A suspension arm on a warehouse vehicle rocks by 2 degrees about a fixed 20 mm pin. Design the lug that holds an end of this pin; two stand on the frame at each arm, with 64 mm between them.

Take the pin's axis as datum. The lug is welded to the flat top of a folded steel channel, 40 below the axis. The channel's front face is 50 ahead of the axis, and its bend has an outside radius of 10. The flat goes on for 90 behind the axis.

The pin carries 5 kN, of which the inner lug takes about 4 kN. A standard 20 x 5 axle holder lies against the outer lug and keeps the pin from turning or sliding. Its two M8 screws are 36 apart, 16 below the axis. We build 200 vehicles a year, so 800 lugs.

Four kilonewtons on a 20 mm pin need little plate: at 8 mm thick, S355 sees 4,000 / (20 x 8) = 25 MPa in the hole. The thickness also gives the holder's M8 screws threaded holes 8 mm deep.

The foot is 80 wide, which is as far forward as the channel stays flat. From there the sides lean in to a rounded top that leaves 14 mm of steel above the pin.

All four lugs have the holder's threaded holes, though only the outer ones use them, so there is one part to cut and no wrong place to weld it. The blank is laser-cut. Welding would pull a finished hole out of line, so each pair is drilled, reamed and tapped in a jig across the welded frame.

The model, in FreeCAD:

```python
"""Pivot lug."""

import FreeCAD as App
import Part
from FreeCAD import Vector

BASE_Z = 25
BASE_T = 5
FLOOR = BASE_Z + BASE_T
SKIRT_GAP = 200
OUTRIGGER_X, OUTRIGGER_H, OUTRIGGER_T = (-250, -SKIRT_GAP / 2), 30, 5
WHEEL_D = 200
AXLE_Z = WHEEL_D / 2
PIVOT_X = -200
PIN_D = 20
PIVOT_LUG_T = 8
KEEPER_W = 20
KEEPER_FIX = 18
KEEPER_BITE = 4
ORIGIN = [(0, 0)]


def mirrored(points):
    """The points, then their images across x = 0 in reverse order."""
    return [*points, *[(-p[0], *p[1:]) for p in reversed(points)]]


def outline(points):
    spots = [Vector(x, y, 0) for x, y in points]
    return Part.Face(Part.makePolygon(spots + spots[:1]))


def holes(points, diameter, top, depth):
    return [Part.makeCylinder(diameter / 2, depth, Vector(x, y, top - depth)) for x, y in points]


KEEPER_AT = (0, KEEPER_BITE - (PIN_D + KEEPER_W) / 2)
KEEPER_HOLES = mirrored([(KEEPER_FIX, KEEPER_AT[1])])

foot, half = FLOOR + OUTRIGGER_H - AXLE_Z, PIVOT_X - OUTRIGGER_X[0] - 2 * OUTRIGGER_T
lug = outline(mirrored([(half, foot), (26, 24)])).extrude(Vector(0, 0, PIVOT_LUG_T))
top_corners = [
    e for e in lug.Edges
    if abs(e.CenterOfMass.z - PIVOT_LUG_T / 2) < 1e-6 and e.CenterOfMass.y > 0
]
lug = lug.makeFillet(20, top_corners)
lug = lug.cut(holes(ORIGIN, PIN_D, PIVOT_LUG_T, PIVOT_LUG_T))  # reamed in line after welding
lug = lug.cut(holes(KEEPER_HOLES, 8, PIVOT_LUG_T, PIVOT_LUG_T))

result = lug
Part.show(result)
```
